The control console of a washing robot overhangs the two uprights that carry it. A rail below it should meet a gate or a passer-by before the console's front edge does.

Measured from the uprights' front flanges:
- Each flange is 3 mm thick and has one 9 mm hole; the holes are 292 mm apart, at equal height. Both faces can be reached.
- The console's front edge is 154 mm ahead and 84 mm higher, square to and along the flanges.
- The rail should stand at least 50 mm further out than that edge.
- It must take 30 N across its front without bending for good. It is not a handle.

Wet, dirty surroundings with daily washdown. One per robot, 100 robots a year.

With a load of only 30 N, one bent rod can be rail, legs and fastening together. I take 8 mm stainless 304 and bend it into a U with two 24 mm radii. Its legs are 292 mm apart, to match the holes.

The front bar's centre stands 215 mm from the flanges, 61 mm beyond the console's edge. The ends pass 15 mm through the flanges and are threaded M8 over 24 mm. The thread therefore starts 9 mm in front of the flange, and a thin nut fits on each side of the sheet. The two nuts clamp the flange and set the depth, with no welding.

The weakest place is the thread's root at the flange. Half of 30 N at 215 mm is 3.2 Nm, which gives about 120 MPa. A pull of 100 N would give 400 MPa and bend it, so it serves as a bumper only.

CAD program (build123d, mm):

```python
"""Guard rail, drawn where it sits on the robot: z = 0 is the floor, -x is ahead, and the uprights lean back by 21 degrees.
RAIL_ROOT lies on the flanges' front faces, midway between the two holes; BACK points square through the flanges to the rear."""

import math
from functools import cache
from build123d import *

UPRIGHT_T = 3
LEAN = 21
UPRIGHT_KNEE = [(292, 525), (498, 637)]
RAIL_Z, RAIL_Y, RAIL_L = 944, 146, 215
Y = Vector(0, 1, 0)
CUT = Mode.SUBTRACT


def xz(point, y=0):
    return Vector(point[0], y, point[1])


def bent_rod(points, radius, d, wall=0):
    with BuildLine(mode=Mode.PRIVATE) as path:
        FilletPolyline(*points, radius=radius)
    with BuildSketch(Plane(points[0], z_dir=Vector(points[1]) - Vector(points[0]))) as section:
        Circle(d / 2)
        if wall:
            Circle(d / 2 - wall, mode=CUT)
    sweep(section.sketch, path.wire())


UP_LEG = Vector(math.sin(math.radians(LEAN)), 0, math.cos(math.radians(LEAN)))      # along the uprights, and square to them
BACK = Y.cross(UP_LEG)
RAIL_ROOT = xz(UPRIGHT_KNEE[1]) + UP_LEG * ((RAIL_Z - UPRIGHT_KNEE[1][1]) / UP_LEG.Z) - BACK * 2 * UPRIGHT_T
GUARD_RAIL = [RAIL_ROOT + Y * s * RAIL_Y + BACK * v for s in (-1, 1) for v in (15, -RAIL_L)[::-s]]


@cache
def make_guard_rail():
    with BuildPart() as rail:
        bent_rod(GUARD_RAIL, 24, 8)
    return rail.part


result = make_guard_rail()
```
